Two posts at the rear carry the whole upper body of a delivery robot, which overhangs forward so that a sensor can see out beneath it. Taking the top of the post's foot plate as zero, the head plate's underside is 574 mm up. A rear frame of sheet is screwed to the post's back with M4 screws at 79, 237, 395 and 553 mm, and a 2 mm side plate lies along its outer face. Half of 32 kg hangs 130 mm ahead of each post, and door sills can triple that load. The robot runs indoors for years, and 4,000 posts a year are needed.

The load is bending at the foot: 16 kg × 9.81 × 0.13 m × 3 = 61 N m. A closed tube takes that in little room and gives flat faces for the side plate and the rear frame.

I use S235 tube, 25 mm fore and aft by 20 mm across, with a 3 mm wall. Its section modulus is about 1,300 mm³, which gives 47 MPa at the foot and about 60 MPa where the lowest screw hole weakens the rear wall. That is low enough for a welded part that is shaken daily.

It is sawn square to 572 mm, 2 mm short of the head plate. Nobody can hold a nut inside the tube, so the rear wall has four 6 mm holes for blind rivet nuts. It is powder coated after welding.

The model, in CadQuery:

```python
"""Upright."""

import cadquery as cq

PLATE_T = 3
DECK_PLATE_Z = 172
DECK_PLATE_TOP = DECK_PLATE_Z + PLATE_T
UPRIGHT_SIZE = (25, 20)
UPRIGHT_WALL = 3
UPRIGHT_R = 4
UPRIGHT_TOP = 755
FOOT_T = 8
FRAME_SCREW_Z = (262, 420, 578, 736)
RIVET_NUT_D = 6

UPRIGHT_FOOT = DECK_PLATE_TOP + FOOT_T


def make_upright():
    """About its own axis, x forward; z counts from the ground, so the top of the foot plate, the brief's zero, is z = 183. The rear wall takes rivet nuts for the rear frame."""
    foot = cq.Workplane("XY").workplane(offset=UPRIGHT_FOOT)
    height = UPRIGHT_TOP - UPRIGHT_FOOT
    bore = (
        foot.rect(*(size - 2 * UPRIGHT_WALL for size in UPRIGHT_SIZE))
        .extrude(height)
        .edges("|Z")
        .fillet(UPRIGHT_R - UPRIGHT_WALL)
    )
    rivet_nuts = (
        cq.Workplane("YZ")
        .pushPoints([(0, z) for z in FRAME_SCREW_Z])
        .circle(RIVET_NUT_D / 2)
        .extrude(-UPRIGHT_SIZE[0])
    )
    return (
        foot.rect(*UPRIGHT_SIZE)
        .extrude(height)
        .edges("|Z")
        .fillet(UPRIGHT_R)
        .cut(bore)
        .cut(rivet_nuts)
    )


result = make_upright()
```
